This piece closes the drive end of a 60 mm stepper motor, holds its fixed bearing and centres the stator. Measured back from the mounting face: a 10 x 26 x 8 mm bearing starts at 0.5 mm, an M28 x 1 ring clamps it from 8.5 to 13 mm, and the stator starts at 12.5 mm with a 35.14 mm bore, 59.6 mm square with 10 mm corner reliefs. Winding ends stand 6 mm out of the stator, between 38.7 and 52.5 mm diameter. Four M3 tie screws arrive from behind at (15.5, 25.5) mm and its quarter turns, ending at 4.9 mm. In front, a flange needs a 36 mm pilot 2 mm high and four M3 threads on a 42.5 mm circle at 45°; the family face needs 4.5 mm holes on a 50 mm square. A 13 mm rotating boss passes through. The bearing brings 85 N of thrust and 89 N radially; the air gap is 0.07 mm. 3,000 a year.

The ribs, the ring-shaped room and the relieved corners suit die casting in A380, with 1° of draft outside and 3° on the cores. What governs the air gap is machined: a 35.15 mm spigot, 1.5 mm high, is turned in the same chucking as the bearing seat. The pilot is then turned from that seat.

The seat is 7.5 mm deep, so the bearing stands 0.5 mm proud and the clamping ring touches nothing else. A 21 mm relief keeps the shoulder off the inner ring, and a 14 mm hole clears the boss by 0.5 mm.

The floor is only 3 mm thick. Four ribs double it to 6 mm where the flange's M3 threads go. The tie screws' threads are blind, 9 mm deep for 7.6 mm of screw, which keeps the mounting face closed. The mounting holes lie in the 7 mm flange, where the corner reliefs leave room for screw heads or nuts. Four blind cored holes lighten the lobes that have no tie screw.

CAD program (build123d, mm):

```python
"""Front bell."""

import functools
import math
from build123d import *

EDGE = 0.3  # edge break
FIRM = 0.01  # a spigot's oversize: the middle of k6
POINT = 140  # angle of a drill's point
TAP_DRILL = {2.5: 2.05, 3: 2.5, 4: 3.3}
CLEAR_HOLE = {2.5: 2.9, 3: 3.4, 4: 4.5}
FRAME = 60
FRAME_R = 5
FLANGE_T = 7
MOUNT_SQUARE = 50
PILOT_D = 36
PILOT_H = 2
RELIEF = 10  # corner relief, along each side
RELIEF_R = 3
FRONT_L = 12.5
DRAFT = 1
CORE_DRAFT = 3
FLOOR_T = 3
FLOOR_R = 1
ROOM_D = 54  # room for the end turns
BOSS_D = 36  # bearing boss
SPIGOT_H = 1.5  # centres the bell in the stator's bore
SPIGOT_RELIEF = 0.4
RIB_W = 6
RIB_H = 3
RIB_ANGLE = 45
FRONT_SEAT = 0.5  # face to bearing
SEAT_RELIEF_D = 21  # keeps the shoulder off the inner ring
FRONT_HOLE = 14  # passes the rotating boss, and the sleeve that backs the inner ring under the press
TIE_AT = (15.5, 25.5)  # one of four tie screws
TIE_TAP = 9
TIE_DRILL = 10.5
LIGHTEN_D = 3.6  # cored holes in the four lobes without a screw
LIGHTEN_LEFT = 3.5
ROTOR_D = 35
AIR_GAP = 0.07
BORE_D = ROTOR_D + 2 * AIR_GAP
BEARING_D = 26
FIXED_SEAT_D = BEARING_D - 0.004  # the middle of K6
BEARING_W = 8
RETAINER_D = 28  # M28 x 1, tightened to 6 N m
RING_PROUD = 0.5  # the outer ring stands out of its seat, so that the retainer meets nothing else
RUN_OUT_W = 1.5  # the thread's relief
RUN_OUT_H = 0.2
CUP_SCREW_PCD = 42.5  # circle of the flange's M3 threads
FRONT_SHOULDER = -FRONT_SEAT - BEARING_W
SEAT_MOUTH = FRONT_SHOULDER + RING_PROUD
THREAD_END = SEAT_MOUTH - RUN_OUT_W
UP = (Align.CENTER, Align.CENTER, Align.MIN)
DOWN = (Align.CENTER, Align.CENTER, Align.MAX)


def tan(degrees):
    return math.tan(math.radians(degrees))


def turned(point, degrees):
    c, s = math.cos(math.radians(degrees)), math.sin(math.radians(degrees))
    return (point[0] * c - point[1] * s, point[0] * s + point[1] * c)


def pattern(point, count, start=0):
    return [turned(point, start + 360 * k / count) for k in range(count)]


def half_section(points):
    """A closed outline of (radius, z), to be revolved about z."""
    with BuildSketch(Plane.XZ) as section:
        Polygon(*points, align=None)
    return section.sketch.face()


def blind_hole(d, depth, drill, drilled):
    """What a drill and the tap or reamer after it take out, from z = 0 down."""
    core = drill / 2
    with BuildPart(mode=Mode.PRIVATE) as hole:
        revolve(half_section([(0, 0), (d / 2, 0), (d / 2, -depth), (core, -depth), (core, -drilled), (0, -drilled - core / tan(POINT / 2))]), Axis.Z)
    return hole.part


def tapped_hole(size, tapped, drilled):
    return blind_hole(size, tapped, TAP_DRILL[size], drilled)


TIE_HOLES = pattern(TIE_AT, 4)
SPARE_HOLES = pattern((-TIE_AT[0], TIE_AT[1]), 4)  # the four lobes without a tie screw: cored holes lighten them
MOUNT_HOLES = pattern((MOUNT_SQUARE / 2, MOUNT_SQUARE / 2), 4)
CUP_SCREWS = pattern((CUP_SCREW_PCD / 2, 0), 4, RIB_ANGLE)


def frame_outline(width):
    """The square with its four corners relieved."""
    with BuildSketch() as outline:
        Rectangle(width, width - 2 * RELIEF)
        Rectangle(width - 2 * RELIEF, width)
        fillet(outline.vertices(), RELIEF_R)
    return outline.sketch


def bell_room(length):
    """The cored room round the bearing boss: a ring for the end turns, and four pockets between the ribs that carry the tapped holes."""
    rib_top = -FLOOR_T - RIB_H
    lean, flare = (FRONT_L + rib_top) * tan(CORE_DRAFT), (length - FRONT_L) * tan(CORE_DRAFT)
    with BuildPart(mode=Mode.PRIVATE) as room:
        with BuildSketch(Plane.XY.offset(rib_top)) as pockets:
            Circle(ROOM_D / 2 - lean)
            Circle(BOSS_D / 2 + lean, mode=Mode.SUBTRACT)
            with PolarLocations(CUP_SCREW_PCD / 2, 4, RIB_ANGLE):
                Rectangle(ROOM_D - BOSS_D, RIB_W, mode=Mode.SUBTRACT)
            fillet([v for v in pockets.vertices() if abs(v.Y) > RIB_W], 2 * FLOOR_R)
        extrude(amount=RIB_H, taper=CORE_DRAFT)
        fillet(room.edges().group_by(Axis.Z)[-1], FLOOR_R)
        ring = half_section([(BOSS_D / 2 - flare, -length), (ROOM_D / 2 + flare, -length), (ROOM_D / 2 - lean, rib_top), (BOSS_D / 2 + lean, rib_top)])
        revolve(ring.rotate(Axis.Z, RIB_ANGLE), Axis.Z)
    return room.part


def cored_hole(length):
    """Lightens a lobe from the stator face."""
    depth = length - LIGHTEN_LEFT
    with BuildPart(mode=Mode.PRIVATE) as core:
        Cone(LIGHTEN_D / 2, LIGHTEN_D / 2 - depth * tan(CORE_DRAFT), depth, align=UP)
        fillet(core.edges().filter_by(GeomType.CIRCLE).sort_by(Axis.Z)[-1], FLOOR_R)
    return core.part


def bell_shell(length, spare_holes, flange=None):
    """The bell as cast: outer face at z = 0, stator face at -length."""
    with BuildPart(mode=Mode.PRIVATE) as shell:
        extrude(frame_outline(FRAME), amount=-length)
        draft(shell.faces() - shell.faces().filter_by(Plane.XY), Plane.XY, -DRAFT)
        if flange:
            add(flange)
        add(bell_room(length), mode=Mode.SUBTRACT)
        with Locations(*[(x, y, -length) for x, y in spare_holes]):
            add(cored_hole(length), mode=Mode.SUBTRACT)
    return shell.part


def spigot_outline(length):
    """(radius, z) from the spigot's end to its root, which lies behind the stator face."""
    r, end = (BORE_D + FIRM) / 2, -length - SPIGOT_H
    return [(r - EDGE, end), (r, end + EDGE), (r, SPIGOT_RELIEF - length)]


def spigot_section(length):
    return half_section([(0, -length - SPIGOT_H), *spigot_outline(length), (0, SPIGOT_RELIEF - length)])


def front_seat_outline():
    """(radius, z) from the mouth of the front bearing's seat to the hole in the pilot."""
    seat, relief = FIXED_SEAT_D / 2, SEAT_RELIEF_D / 2
    return [(seat + EDGE, SEAT_MOUTH), (seat, SEAT_MOUTH + EDGE), (seat, -FRONT_SEAT), (relief, -FRONT_SEAT), (relief, 0), (FRONT_HOLE / 2, 0)]


def bore_section(outline):
    """What lies between the axis and an outline of (radius, z)."""
    return half_section([(0, outline[0][1]), *outline, (0, outline[-1][1])])


@functools.cache
def front_bell_body():
    with BuildPart(mode=Mode.PRIVATE) as flange:
        with BuildSketch():
            RectangleRounded(FRAME, FRAME, FRAME_R)
        extrude(amount=-FLANGE_T)
        draft(flange.faces() - flange.faces().filter_by(Plane.XY), Plane.XY, -DRAFT)
    return bell_shell(FRONT_L, SPARE_HOLES, flange.part)


pilot, thread, end = (PILOT_D + FIRM) / 2, RETAINER_D / 2, -FRONT_L - SPIGOT_H
with BuildPart() as bell:
    add(front_bell_body())
    with Locations((0, 0, SPIGOT_RELIEF - FRONT_L)):
        Cylinder(BOSS_D / 2 + 1, SPIGOT_H, align=DOWN, mode=Mode.SUBTRACT)
    revolve(spigot_section(FRONT_L), Axis.Z)
    revolve(half_section([(0, 0), (pilot, 0), (pilot, PILOT_H - EDGE), (pilot - EDGE, PILOT_H), (0, PILOT_H)]), Axis.Z)
    revolve(bore_section([*front_seat_outline(), (FRONT_HOLE / 2, PILOT_H)]), Axis.Z, mode=Mode.SUBTRACT)
    revolve(bore_section([(thread + RUN_OUT_H, end), (thread, end + RUN_OUT_H), (thread, THREAD_END)]), Axis.Z, mode=Mode.SUBTRACT)  # the retainer's thread
    with Locations((0, 0, THREAD_END)):
        Cylinder(thread + RUN_OUT_H, RUN_OUT_W, align=UP, mode=Mode.SUBTRACT)
    with Locations(*MOUNT_HOLES):
        Hole(CLEAR_HOLE[4] / 2)
    with Locations(*CUP_SCREWS):
        Hole(3 / 2)
    with Locations(*[Location((x, y, -FRONT_L), (180, 0, 0)) for x, y in TIE_HOLES]):
        add(tapped_hole(3, TIE_TAP, TIE_DRILL), mode=Mode.SUBTRACT)

result = bell.part
```
